The shell is the round outer wall of a closed pump motor, standing upright between two end castings. Heights are from its lower end; angles are about the motor's axis.

- Both end castings have spigots 138.95 mm in diameter and 4 mm long. Their shoulders are 174 mm apart, and two long bolts inside clamp them together.
- The stator, 139.1 mm in diameter and 50 mm long, must be held firmly from 33 to 83 mm up.
- At -104°: two rivet nuts for 6 mm holes, at 7 and 165 mm, and a cable grommet for a 12.7 mm hole at 145 mm. The lower casting's spigot has a gap there, 12 mm wide, which clears the lower nut's upset end.
- At 75° and 115°: 2 mm rivets for a nameplate, 130 mm up.
- Coolant splashes the outside, and fitters handle the ends.

The yearly quantity is 3,000.

Five holes in a curved wall are easiest to cut while the wall is still flat. The shell therefore starts as laser-cut DC01 sheet, 2.5 mm thick, rolled to 143 mm outside and seam-welded. Rolling alone is not true enough for a stator or a spigot, so both ends are bored afterwards.

From below, the bore is 139 mm for a depth of 83 mm. The stator is 0.1 mm larger and is pressed in until it meets the 0.5 mm step at the end of this bore, which sets its height. The upper end is bored to the same diameter for only 5 mm, enough for the 4 mm spigot. Wall thickness is 2 mm in the bored lengths.

Both ends have 0.5 mm chamfers, inside to lead in the stator and spigots, outside for the hands.

The model, in build123d:

```python
"""Shell. Its lower end is z = 0 and stands SHELL_Z above the pump's underside, from which CORE_Z, GROMMET_Z, HOOD_Z and PLATE_Z are also counted."""

from build123d import *

EDGE = 0.5  # chamfer on the cut edges that a hand meets
SPIGOT_H = 4
SHELL_Z, SHELL_L, SHELL_D = 325, 174, 143
SHELL_T, SHELL_BORE, LEAD_HOLE, GROMMET_Z = 2.5, 139, 12.7, 470
PLATE_AT = 95
PLATE_Z = 455
PLATE_RIVET = 20
PLATE_RIVET_D = 2
HOOD_AT = -104
HOOD_Z = 411
HOOD_SCREW_Z = 79
NUT_D = 6
CORE_Z = 358
CORE_L = 50
DOWN = Rot(180, 0, 0)


def turned(*corners):
    """A solid of revolution about z from corners (radius, z) or (radius, z, fillet)."""
    with BuildPart() as part:
        with BuildSketch(Plane.XZ) as section:
            Polygon(*[corner[:2] for corner in corners], align=None)
            for r, z, *radius in corners:
                if radius:
                    fillet(section.vertices().sort_by_distance((r, z, 0))[0], radius[0])
        revolve(axis=Axis.Z)
    return part.part


def stepped(*steps, z=0, bore=0):
    """Cylinders (diameter, length), one on the other from z upward."""
    corners = [(bore / 2, z)]
    for d, length in steps:
        corners += [(d / 2, z), (d / 2, z + length)]
        z += length
    return turned(*corners, (bore / 2, z))


SHELL_SEATS = (CORE_Z + CORE_L - SHELL_Z, SPIGOT_H + 1)  # bored depth from each end
SHELL_HOLES = [(LEAD_HOLE, HOOD_AT, GROMMET_Z), *[(NUT_D, HOOD_AT, HOOD_Z + side * HOOD_SCREW_Z) for side in (-1, 1)],
               *[(PLATE_RIVET_D + 0.1, PLATE_AT + side * PLATE_RIVET, PLATE_Z) for side in (-1, 1)]]  # diameter, angle, height above the pump's underside

with BuildPart() as part:
    add(stepped((SHELL_D, SHELL_L), bore=SHELL_D - 2 * SHELL_T))
    chamfer(part.edges().filter_by(GeomType.CIRCLE).group_by(SortBy.RADIUS)[-1], EDGE)
    for end, depth in zip((Location(), Pos(0, 0, SHELL_L) * DOWN), SHELL_SEATS):
        add(end * turned((0, 0), (SHELL_BORE / 2 + 0.5, 0), (SHELL_BORE / 2, 0.5), (SHELL_BORE / 2, depth), (0, depth)), mode=Mode.SUBTRACT)
    for d, angle, z in SHELL_HOLES:
        with Locations(Rot(0, 0, angle) * Pos(SHELL_D / 2, 0, z - SHELL_Z) * Rot(0, 90, 0)):
            Hole(d / 2, 5)

result = part.part
```
